Operators tighten a gauge by turning this nut with bare, sometimes oily fingers. It swivels on a fixed stem and pulls the gauge down. Heights in mm from the seat of its bush's flange.

- Bush: pressed in from above, 16 nominal, reaching 5 below the seat; flange 22 x 1
- Stem head: 21 across, topping out at 4.5; enters from above
- Threaded insert: M24 x 1.5 male from 5 to 12.5, then a 24.45 pilot from 15.5 up; its 30 mm flange rests on the nut's top at 21
- The insert is keyed by an M4 x 6 dog-point screw, radial, 3 below the top, which must not stand proud
- Thrust 4.6 kN between insert and bush; hand torque 2 N·m
- Room: 50 across, down to 12 below the seat
- Needed: 2,500 a year

A turned part with a thread, a press fit and a knurl suits free-cutting 303 stainless bar, and the steel stands up to oil and water.

The grip is a band 40 across and 18 high, so 2 N·m takes 100 N at the rim. A diamond knurl 0.4 deep, with 64 teeth round, holds oily fingers. Below it a plain 30 mm collar houses the bush.

Inside, the mouth is opened to 24.5 for 6 mm to guide the insert's pilot. The M24 thread follows, then a 3 mm relief so that the threading tool runs out above the bush seat. The relief leaves the thinnest wall, 2.75 mm inside the collar: 4,620 N over 235 mm² is 20 N/mm².

The M4 hole goes through one side only. The wall there is 7.75 mm thick, so the screw sits below the knurl.

The model, in FreeCAD:

```python
"""Swivel nut; heights from the underside of the knurled band, 3 above the seat of the bush's flange.

Only NUT_Z and HEAD_Z, the places of the band and the stem's head, count from the face of the base that holds the stem.
"""

import math
import FreeCAD as App
import Part
from FreeCAD import Vector

M24 = 24
EDGE = 0.5
NUT_Z = 41
HEAD_Z = 39
BUSH_D = 16
BUSH_FLANGE_T = 1
NUT_D, NUT_H, NUT_CHAMFER = 40, 18, 0.7
KNURL_STARTS, KNURL_PITCH, KNURL_DEPTH, KNURL_ROOT = 64, 2, 0.4, 0.2  # pressed by two 45 degree wheels; pitch and root along the axis
KNURL_FLANK = 33  # slope of a tooth's side, square to its groove
COLLAR_D, COLLAR_H = 30, 8
NUT_FLOOR = HEAD_Z - NUT_Z - BUSH_FLANGE_T
NUT_CLEAR_D, NUT_MOUTH_DEPTH, NUT_RELIEF_W = 24.5, 6, 3  # above and below the thread
LOCK_D = 4
LOCK_DROP = 3
ORIGIN, Z_AXIS = Vector(0, 0, 0), Vector(0, 0, 1)

root, sunk = NUT_D / 2 - KNURL_DEPTH, 0.05

# what four grooves of the knurl leave standing
height = KNURL_DEPTH + sunk
base = (KNURL_PITCH - KNURL_ROOT) / math.sqrt(2) / 2  # half the side of the square
top = base - height * math.tan(math.radians(KNURL_FLANK))
tooth = Part.makeWedge(-base, 0, -base, -top, -top, base, height, base, top, top)
tooth.rotate(ORIGIN, Vector(0, 1, 0), 45)
tooth.rotate(ORIGIN, Z_AXIS, -90)  # pointing out along x
tooth.translate(Vector(root - sunk, 0, 0))

# half section of the nut: radius, height
root_chamfer = NUT_CHAMFER - KNURL_DEPTH
bush_r, collar_r, clear_r = BUSH_D / 2, COLLAR_D / 2, NUT_CLEAR_D / 2
section = [
    (bush_r + EDGE, -COLLAR_H),
    (collar_r - EDGE, -COLLAR_H),
    (collar_r, -COLLAR_H + EDGE),
    (collar_r, 0),
    (root - root_chamfer, 0),
    (root, root_chamfer),
    (root, NUT_H - root_chamfer),
    (root - root_chamfer, NUT_H),
    (clear_r + EDGE, NUT_H),
    (clear_r, NUT_H - EDGE),
    (clear_r, NUT_H - NUT_MOUTH_DEPTH),
    (M24 / 2, NUT_H - NUT_MOUTH_DEPTH),
    (M24 / 2, NUT_FLOOR + NUT_RELIEF_W),
    (clear_r, NUT_FLOOR + NUT_RELIEF_W),
    (clear_r, NUT_FLOOR),
    (bush_r + EDGE, NUT_FLOOR),
    (bush_r, NUT_FLOOR - EDGE),
    (bush_r, -COLLAR_H + EDGE),
]
outline = Part.makePolygon([Vector(r, 0, z) for r, z in section + section[:1]])
nut = Part.Face(outline).revolve(ORIGIN, Z_AXIS, 360)

# diamond knurl, each row half a tooth round from the last; flat-sided teeth, and no half teeth on the chamfers
teeth = []
for row in range(1, 2 * NUT_H // KNURL_PITCH):
    for i in range(KNURL_STARTS):
        t = tooth.copy()
        t.rotate(ORIGIN, Z_AXIS, (row + 1 + 2 * i) * 180 / KNURL_STARTS)
        t.translate(Vector(0, 0, row * KNURL_PITCH / 2))
        teeth.append(t)
nut = nut.fuse(teeth)

lock_hole = Part.makeCylinder(LOCK_D / 2, NUT_D / 2 + 1, Vector(0, 0, NUT_H - LOCK_DROP), Vector(1, 0, 0))
nut = nut.cut(lock_hole)

result = nut
Part.show(result)
```
